The cutter head of an underwater crawler swings through 40 degrees on a fixed 20 mm shaft, and this tube is the hinge barrel between its two lift arms. From the middle of the shaft, the chassis plates' inner faces lie 204 mm to each side and the 10 mm thick arms, with eyes 76 mm across outside, are centred at 140 mm; a flanged bush goes into each end, 25 mm in diameter and 22 mm long, with an 11 mm thick flange that needs 1 mm of end play to the chassis. The lift cylinder loads the hinge with up to 21.5 kN, mud surrounds it, grease must reach both bushes from one point, and 40 are made a year.

Flanges and end play take 12 mm at each side, which leaves a tube 384 mm long. It is turned from thick-walled S355 tube, 40 mm outside and 22 mm inside, which welds to the arms and leaves 18 mm of eye round it.

Each bush carries 10.75 kN, 42.5 mm outside the arm's middle: 457 N m along the tube between the arms. That makes 80 MPa in the plain tube, and near 95 MPa in the section that the grease hole leaves. The hole's edge can see three times the plain tube's stress, 240 MPa, still below the 355 MPa at which S355 yields.

The ends are bored to 25 mm for 23 mm, 1 mm deeper than the bush, so it seats on its flange. Between the bushes the 22 mm bore leaves 1 mm round the shaft. That gap is the grease way: one M6 nipple in the middle feeds both ends.

CAD program (build123d, mm):

```python
"""Lift tube, along z from one of its ends; the middle of the shaft lies at z = 192."""

from build123d import *

X, Y, Z = Vector(1, 0, 0), Vector(0, 1, 0), Vector(0, 0, 1)
CUT = Mode.SUBTRACT
END_PLAY = 1
BUSH_D = 25
BUSH_L = 22
BUSH_FLANGE = (38, 11)
CHASSIS_X = 204
TORQUE_TUBE = (40, 22)


def at(x, y, z, up=Z, side=None):
    """The place at x, y, z with a piece's z along up and its x along side."""
    return Plane((x, y, z), x_dir=side or (Y if abs(up.X) > 0.99 else X), z_dir=up).location


def profile(points):
    """The half section (r, z) of a round piece."""
    with BuildSketch(Plane.XZ) as section:
        Polygon(*points, align=None)
    return section.sketch


def peg(d, start, way, length, mode=Mode.ADD):
    with Locations(at(*start, way)):
        Cylinder(d / 2, length, align=(Align.CENTER, Align.CENTER, Align.MIN), mode=mode)


def bore(d, start, way, depth):
    peg(d, start, way, depth, CUT)


def sleeve_profile(d, inside, length, sunk=0):
    """Outside of a plain sleeve, then its bore with a bush seat at each end, in a recess so deep."""
    seat, recess = [(BUSH_D / 2 + 0.5, length - sunk), (BUSH_D / 2, length - sunk - 0.5)], BUSH_FLANGE[0] / 2 + 0.25
    if sunk:
        seat = [(recess + 0.5, length), (recess, length - 0.5), (recess, length - sunk), *seat]
    if inside < BUSH_D:
        seat += [(BUSH_D / 2, length - BUSH_L - 1), (inside / 2, length - BUSH_L - 1)]
    return [(d / 2 - 1, 0), (d / 2, 1), (d / 2, length - 1), (d / 2 - 1, length), *seat, *[(r, length - z) for r, z in reversed(seat)]]


TORQUE_TUBE_L = 2 * (CHASSIS_X - BUSH_FLANGE[1] - END_PLAY)
LIFT_TUBE = sleeve_profile(*TORQUE_TUBE, TORQUE_TUBE_L)

with BuildPart() as part:
    revolve(profile(LIFT_TUBE), Axis.Z)
    bore(6, (0, 0, TORQUE_TUBE_L / 2), -Y, TORQUE_TUBE[0])  # for the grease nipple

result = part.part
```
